The customer's satellite antenna screws onto a post at the end of an aluminium arm; the post is yours.

The arm is 30 mm square tube with a 2 mm wall and 2.5 mm corner radii, and its upper face is level. The antenna is 146 mm across and weighs 0.4 kg. Its hub has a flat face 34 mm across and a 5/8-11 thread 18 mm deep. Its cable plug hangs 12 mm below that face, 38 mm off the centre, and should stay above the arm's upper face.

Assume that somebody pulls sideways on the antenna's rim with 150 N, 31 mm above the hub's face. It lives outdoors all year, and antennas get swapped by hand. Make 100 a year.

The thread is the customer's, so the top is a 5/8-11 stud. It ends 16 mm above the shoulder, 2 mm short of the bottom of the antenna's thread, so the antenna always seats on the shoulder. A neck 12.5 mm across and 4 mm long clears the end of the thread for the same reason.

The body is 22 mm in diameter. It stands within the 25 mm flat of the arm's upper face and leaves an edge for the weld. It is 22 mm high, which keeps the plug's end 10 mm above the arm.

Pulling with 150 N at 31 mm gives 4,650 N mm at the neck. Even if the shoulder took none of it, that is 24 MPa. At the foot it is 150 × 53 mm, under 8 MPa.

6061 welds to the arm and is turned from bar in a single simple shape. Paint protects the body outdoors. The stud is masked, because paint would jam its thread, and is greased at each swap against corrosion and seizing.

CAD program (CadQuery, mm):

```python
"""Antenna post."""

import cadquery as cq

POST_D = 22
POST_H = 22
AERIAL_THREAD = (15.875, 25.4 / 11, 16)
AERIAL_POST_OUT = [
    (POST_D, 0),
    (POST_D, POST_H - 0.5),
    (POST_D - 1, POST_H),
    (12.5, POST_H),
    (12.5, POST_H + 4),
    (AERIAL_THREAD[0], POST_H + 4),
    (AERIAL_THREAD[0], POST_H + AERIAL_THREAD[2] - 1.5),
    (AERIAL_THREAD[0] - 3, POST_H + AERIAL_THREAD[2]),
]


def half_section(points):
    """A wire of (diameter, z) corners, to revolve about Z."""
    return cq.Workplane("XZ").polyline([(d / 2, z) for d, z in points]).close()


post = half_section([(0, 0), *AERIAL_POST_OUT, (0, AERIAL_POST_OUT[-1][1])]).revolve(
    360, (0, 0, 0), (0, 1, 0)
)

result = post
```
